The cover of a plug-in relay must let the fitter see contacts, lamp and flag. V-0, IP20, up to 55 °C; 1,000,000 a year, one each. In mm, x forward from the body's centre, y across, z up from the blade tips:

- Socket: seat z=6.0, 28 x 21; clip on the top's rear, z=41.0; 70 N pull.
- Base: 25.6 x 18.6, z=6.4–10.8; end barbs 4.2 wide, 0.5 proud, z=7.9–9.4.
- Contents: within x=±12.3, y=±8.95, below z=39.2, but below z=38.0 under the faceplate's dowels and, under the button (x over 8.5, y under -0.4), below z=31.0; core rivet, 4.1 diameter, to x=-12.4 at z=23.5.
- Faceplate: 25.1 x 18.3, less the button's corner (x over 8.3, y under -0.3); 0.6 thick, flush; dowels 1.2 x 1.3 at (-1.6, -7.9), (2.2, 7.9).
- Button: axis (11.2, -3.2), 2.0 stem, 2.9 spring on z=35.6. Its key, 1.2 wide, reaches 2.2 toward +y, top z=34.8; it turns 90° rearward only after 2.0 stroke, then locks 0.4 higher. A reed pushes the stem forward near z=20. Button top z=43.2; sleeves mustn't press it.

Seeing the contacts calls for clear polycarbonate, V-0, injection moulded with 0.5° draft.

- The skirt is 27.7 x 20.7 with 1.0 walls, 0.05 a side off the base.
- Slides form a window at each end for the barbs. The strip below is 1.75 high and spans 4.4: (35 x 4.4 / 8) / (1.0 x 1.75² / 6) = 38 MPa.
- A raised channel at the rear gives the core's rivet about 0.3. A plain wall would leave 0.04.
- The faceplate's recess leaves a 1.0 roof, with two bosses for the dowels.
- A sleeve holds the spring in a 3.1 well and the stem in a 2.2 bore. The key's upright slot meets a quarter-turn track with its ceiling at 32.9, so the key passes only at full stroke. It then rises into a notch ending at 33.2.
- A rib 0.1 in front of the stem takes the reed's push.
- A guard rises to 43.4 behind and beside the button, 0.2 above it, and holds a taut sleeve off. With a guard to 42.8 the button would stand 0.4 higher, and a taut sleeve would press it by that 0.4. Sleeves are still to be tested, as slack cloth can sag into the pocket. So is a fingertip's push, as the full stroke ends 2.2 below the guard.

CAD program (CadQuery, mm):

```python
"""Cover."""

from math import radians, tan
import cadquery as cq

DRAFT = 0.5
WALL = 0.8
PLAY = 0.1
RUNNING = 0.2
LENGTH, WIDTH, BODY_L, BODY_W, CORNER = 27.7, 20.7, 27.1, 20.3, 1.0
COVER_T, ROOT_T = 1.0, 1.05
RIM_Z, SKIRT_TOP, TOP, GUARD_TOP = 6.0, 11.5, 41.0, 43.4  # the guard stands 0.2 above the button
CHANNEL_W, CHANNEL_TOP = 6.3, 27.0  # wide enough for full walls round the rivet
BASE_L = 25.6
BASE_W = 18.6
DECK = 10.8
BARB_L = 4.2
BARB_H = 1.5
BARB_Z = 7.9
OVERTRAVEL = 0.15
SNAP_WINDOW = (-BARB_L / 2 - PLAY, BARB_L / 2 + PLAY, BARB_Z - OVERTRAVEL, BARB_Z + BARB_H + PLAY)
PLATE_L, PLATE_W, PLATE_T, PLATE_PLAY = 25.1, 18.3, 0.6, 0.15
DOWEL_D, DOWEL_L, DOWELS = 1.2, 1.3, [(-1.6, -7.9), (2.2, 7.9)]
ROOF = TOP - PLATE_T - COVER_T
BUTTON_X = 11.2
BUTTON_Y = -3.2
HUB_R = 1.5
LEVER_L = 5.2
STEM_D = 2.0
FINGER_Z = 22.1
STROKE = 2.0
LOCK = 1.6
KEY_Z = 34.8
KEY_W = 1.2
WELL_Z = 35.6
WELL_D = 3.1
SLEEVE_Z = 32.3  # long enough for the key's track
POCKET_R = HUB_R + RUNNING
GUARD_X, GUARD_Y, GUARD_R = BUTTON_X - POCKET_R - ROOT_T, BUTTON_Y + POCKET_R + ROOT_T, 1.8


def level(z):
    return cq.Workplane("XY", origin=(0, 0, z))


def across(x):
    return cq.Workplane("YZ", origin=(x, 0, 0))


def outline(plane, corners):
    points = [c[:2] for c in corners]
    sketch = cq.Sketch().polygon(points + points[:1])
    for u, v, r in (c for c in corners if len(c) == 3 and c[2]):
        sketch = sketch.reset().vertices(cq.selectors.NearestToPointSelector((u, v, 0))).fillet(r)
    return plane.placeSketch(sketch.reset())


def rect(plane, u0, u1, v0, v1, r=0):
    return outline(plane, [(u0, v0, r), (u1, v0, r), (u1, v1, r), (u0, v1, r)])


def centred(plane, w, h, r=0, at=(0, 0)):
    return rect(plane, at[0] - w / 2, at[0] + w / 2, at[1] - h / 2, at[1] + h / 2, r)


def discs(plane, d, *centres):
    return plane.pushPoints(centres).circle(d / 2)


def plate_corners(gap):
    x, y, gx, gy = PLATE_L / 2 + gap, PLATE_W / 2 + gap, GUARD_X - PLATE_PLAY + gap, GUARD_Y + PLATE_PLAY - gap
    return [(-x, -y, 0.6), (gx, -y), (gx, gy, GUARD_R), (x, gy), (x, y, 0.6), (-x, y, 0.6)]


inside, flank = BODY_L / 2 - COVER_T, BODY_W / 2 - COVER_T
cover = centred(level(RIM_Z), LENGTH, WIDTH, 0.6).extrude(SKIRT_TOP - RIM_Z, taper=DRAFT)
cover = cover.union(centred(level(SKIRT_TOP), BODY_L, BODY_W, CORNER).extrude(GUARD_TOP - SKIRT_TOP, taper=DRAFT))

# The top, with the button's guard left standing, and the faceplate's recess
around = [(-LENGTH, -WIDTH), (GUARD_X, -WIDTH), (GUARD_X, GUARD_Y, GUARD_R), (LENGTH, GUARD_Y), (LENGTH, WIDTH), (-LENGTH, WIDTH)]
cover = cover.cut(outline(level(TOP), around).extrude(GUARD_TOP - TOP))
cover = (
    cover.edges()
    .filter(lambda e: abs(e.Center().z - TOP) < 0.01 and (e.Center().x < GUARD_X - PLAY or e.Center().y > 0))
    .fillet(0.3)
)
cover = cover.cut(outline(level(TOP), plate_corners(PLATE_PLAY)).extrude(-PLATE_T))

# Raised channel that clears the core's rivet; the room; the base's seat
cover = (
    cover.union(centred(level(RIM_Z), 2, CHANNEL_W, at=(1 - PLAY - LENGTH / 2, 0)).extrude(CHANNEL_TOP - RIM_Z, taper=DRAFT))
    .cut(centred(level(RIM_Z), 2, CHANNEL_W - 2 * WALL, at=(1 + COVER_T - LENGTH / 2, 0)).extrude(CHANNEL_TOP - RIM_Z - WALL, taper=DRAFT))
    .cut(centred(level(DECK), 2 * inside, 2 * flank, 0.3).extrude(ROOF - DECK, taper=DRAFT))
    .cut(centred(level(RIM_Z), BASE_L + PLAY, BASE_W + PLAY, 0.3).extrude(DECK - RIM_Z, taper=DRAFT))
    .cut(rect(across(0), *SNAP_WINDOW).extrude(LENGTH, both=True))  # slides form the snaps from outside
)

# A shallow land on each side, near the rear, leads the contents in; two bosses take the faceplate's dowels
land = [(flank - PLAY, DECK), (flank, DECK), (flank, ROOF), (flank - PLAY - (ROOF - DECK) * tan(radians(DRAFT)), ROOF)]
for s in (-1, 1):
    cover = cover.union(outline(across(-11.2), [(s * y, z) for y, z in land]).extrude(2.5))
cover = cover.union(discs(level(ROOF), DOWEL_D + RUNNING + 2 * ROOT_T, *DOWELS).extrude(-DOWEL_L, taper=DRAFT))
cover = cover.cut(discs(level(TOP - PLATE_T), DOWEL_D + RUNNING, *DOWELS).extrude(-DOWEL_L - PLAY))

# The button's sleeve, and its pocket, which is open to a fingernail at the lever's tip
cover = cover.union(rect(level(ROOF), GUARD_X, inside, -flank, GUARD_Y).extrude(PLATE_T - STROKE))
r = WELL_D / 2 + ROOT_T
sleeve = [(inside, BUTTON_Y - r), (inside, BUTTON_Y + r), (BUTTON_X - r, BUTTON_Y + r, 2.5), (BUTTON_X - r, BUTTON_Y - r, 2.5)]
cover = cover.union(outline(level(ROOF), sleeve).extrude(SLEEVE_Z - ROOF, taper=DRAFT))
back, tip = BUTTON_X - POCKET_R, BUTTON_Y - LEVER_L - 0.4
flare = 5 * tan(radians(DRAFT))  # the pocket is drawn at its wide upper end
pocket = [
    (back - flare, tip - flare),
    (LENGTH, tip - flare),
    (LENGTH, GUARD_Y - ROOT_T + flare),
    (back - flare, GUARD_Y - ROOT_T + flare, GUARD_R - ROOT_T + flare),
]
cover = cover.cut(outline(level(TOP - STROKE + 5), pocket).extrude(-5, taper=DRAFT))
cover = cover.cut(rect(level(TOP - PLATE_T), back + PLAY, BUTTON_X + 0.6, -WIDTH, BUTTON_Y).extrude(4))

# The spring's well, the stem's bore, and a rib that backs the stem
cover = (
    cover.cut(discs(level(WELL_Z), WELL_D, (BUTTON_X, BUTTON_Y)).extrude(TOP - WELL_Z))
    .union(
        rect(level(SLEEVE_Z), BUTTON_X + (STEM_D + RUNNING) / 2, inside, BUTTON_Y - 0.5, BUTTON_Y + 0.5)
        .extrude(FINGER_Z - STROKE - SLEEVE_Z)
    )
    .cut(discs(level(SLEEVE_Z), STEM_D + RUNNING, (BUTTON_X, BUTTON_Y)).extrude(WELL_Z - SLEEVE_Z))
)

# Bayonet for the stem's key: its upright way, the quarter turn at full stroke, and the square notch that locks it
w = (KEY_W + RUNNING) / 2
for x0, x1, y0, y1, down in ((-w, w, 0, 3, 0), (-3, 0, 0, 3, STROKE - PLAY), (-3, 0, -w, w, LOCK)):
    track = rect(level(SLEEVE_Z), BUTTON_X + x0, BUTTON_X + x1, BUTTON_Y + y0, BUTTON_Y + y1)
    cover = cover.cut(track.extrude(KEY_Z - down - SLEEVE_Z))

result = cover
```
